To take the play out of a slide's ball guide, one of its two rails must be adjustable sideways and then locked. Measured from its face (x, negative to the back) and the ball line (z), it meets 6 mm balls centred at x 1.1, z 0, and lies in an aluminium slot with a floor at z -4.5, a roof at z 4.3 and a back wall at x -8.8, 183 mm long, less 3.5 mm at the front for a cage stop with an M3 screw at x -5.6, z 0. Seven M4 set screws, 24 mm apart, press on its back at z 0, and four M3 screws come up through 3.6 mm holes in the floor at x -5.6, 48 mm apart, the first 25 mm from the slot's rear end. One ball loads it with up to 950 N, up or down; the need is 1,500 a year.

Drawn square bar in 100Cr6 is already close to the shape. It is milled soft, induction-hardened at the raceway, and ground on all four sides and in the raceway.

The section is 8.5 × 8.5 mm. That leaves 0.3 mm behind the rail, so it can stand back while the balls go in, and 0.3 mm under the roof, so only the floor locates it in height. The set screws press at ball height and do not tip it.

Four M3 threads run right through from below. The 3.6 mm holes in the floor let the screws shift with the rail; once the preload is set, they draw it down. The threads begin 4.1 mm behind the face, and hardening stops at 3.6 mm, so they stay in soft steel.

The raceway, a gothic arch of 3.2 mm radius, touches the ball at 45°: 950 N becomes about 1,340 N, against a limit of 2,400 N. A cone at the front end leads the balls in.

CAD program (build123d, mm):

```python
"""Gib rail.

y = 0 is its rear end, 0.5 mm in front of the slot's rear end. GIB_SCREW_YS and RAIL_Y count from a point COVER_L behind the slot.
"""

import math
from collections import namedtuple
from build123d import *

Thread = namedtuple("Thread", "d pitch drill clear")
M3 = Thread(3, 0.5, 2.5, 3.4)
RUN_OUT = 2  # pitches of drilled hole under a blind thread
POINT = 140  # of the drills
LEAD_IN = 0.3  # chamfer on holes and edges
COVER_L = 48
HOUSING_L = 183
BALL_Z = 53.2
BALL_D = 6
RACE_GAP = 2.2  # between table and rail
RACE_R, CONTACT = 3.2, 45  # gothic arch: the radius of both flanks, and the angle at which a ball touches them
RACE_RELIEF = (2, 2.3)  # width and depth of the round run-out for the grinding wheel
RACE_MOUTH, RACE_LEAD = 7.2, 30  # cone that leads the balls in at the front ends
RAIL_W, RAIL_L, RAIL_TOP = 8.5, 179, 57.2
RAIL_HOLE_X = 5.6  # threads in a rail, from its face
GIB_FLOOR = RAIL_TOP - RAIL_W
GIB_SCREW_YS = [73 + 48 * i for i in range(4)]
CAGE_STOP_THREAD = 5.3
CAGE_STOP_ROOM = 3.5  # along y, for a stop and its screw's head
RAIL_Y = COVER_L + HOUSING_L - CAGE_STOP_ROOM - RAIL_L
LOW = (Align.MIN, Align.MIN)


def polar(centre, radius, angle):
    return centre[0] + radius * math.cos(math.radians(angle)), centre[1] + radius * math.sin(math.radians(angle))


def front(at, y=0, turn=0):
    return Pos(at[0], y, at[1]) * Rot(-90, 0, 0) * Rot(0, 0, turn)


def below(x, y, z):
    return Pos(x, y, z) * Rot(180, 0, 0)


class Bore(BasePartObject):
    """A hole down -z in steps of (diameter, depth), with a chamfered mouth; it ends flat or in the drill's point."""

    def __init__(self, *steps, mouth=LEAD_IN, point=None):
        outline, z = [(0, 0), (steps[0][0] / 2 + mouth, 0)], -mouth
        for d, depth in steps:
            outline += [(d / 2, z), (d / 2, -depth)]
            z = -depth
        outline.append((0, z - (steps[-1][0] / 2 / math.tan(math.radians(point / 2)) if point else 0)))
        with BuildPart() as tool:
            with BuildSketch(Plane.XZ):
                Polygon(*dict.fromkeys(outline), align=None)
            revolve(axis=Axis.Z)
        super().__init__(tool.part, mode=Mode.SUBTRACT)


class Tapped(Bore):
    """A blind thread, with the drilled hole under it."""

    def __init__(self, thread, depth, mouth=LEAD_IN):
        super().__init__((thread.d, depth), (thread.drill, depth + RUN_OUT * thread.pitch), mouth=mouth, point=POINT)


class Funnel(BasePartObject):
    """A cone down -z that narrows from one diameter to another, at this angle to its axis."""

    def __init__(self, wide, narrow, angle):
        depth = (wide - narrow) / 2 / math.tan(math.radians(angle))
        with BuildPart() as tool:
            with BuildSketch(Plane.XZ):
                Polygon((0, 0), (wide / 2, 0), (narrow / 2, -depth), (0, -depth), align=None)
            revolve(axis=Axis.Z)
        super().__init__(tool.part, mode=Mode.SUBTRACT)


def arch_centre(flank):
    """Of a raceway's upper (1) or lower (-1) flank, from the ball line on its face."""
    return polar((-RACE_GAP / 2, 0), BALL_D / 2 - RACE_R, flank * CONTACT)


def raceway():
    """A gothic arch with its run-out, cut toward +x from a face at x = 0."""
    with BuildSketch() as groove:
        with Locations(arch_centre(1)):
            Circle(RACE_R)
        with Locations(arch_centre(-1)):
            Circle(RACE_R, mode=Mode.INTERSECT)
        SlotOverall(2 * RACE_RELIEF[1], RACE_RELIEF[0])
    return groove.sketch


def rail_bar(section, side):
    """A rail from its section: its face lies at x = 0 and its back toward this side; z = 0 is the ball line."""
    with BuildPart() as rail:
        with BuildSketch(Plane.XZ):
            add(section)
            with Locations(Rot(0, 0, 90 - 90 * side)):
                add(raceway(), mode=Mode.SUBTRACT)
        extrude(amount=-RAIL_L)
        with Locations(front((-side * RACE_GAP / 2, 0), RAIL_L)):
            Funnel(RACE_MOUTH, BALL_D, RACE_LEAD)
        with Locations(front((side * RAIL_HOLE_X, 0), RAIL_L)):
            Tapped(M3, CAGE_STOP_THREAD)
    return rail.part


with BuildSketch() as section:
    with Locations((-RAIL_W, GIB_FLOOR - BALL_Z)):
        Rectangle(RAIL_W, RAIL_TOP - GIB_FLOOR, align=LOW)
    chamfer(section.vertices(), LEAD_IN)
with BuildPart() as rail:
    add(rail_bar(section.sketch, -1))
    with Locations(*[below(-RAIL_HOLE_X, y - RAIL_Y, GIB_FLOOR - BALL_Z) for y in GIB_SCREW_YS]):
        Bore((M3.d, RAIL_TOP - GIB_FLOOR))

result = rail.part
```
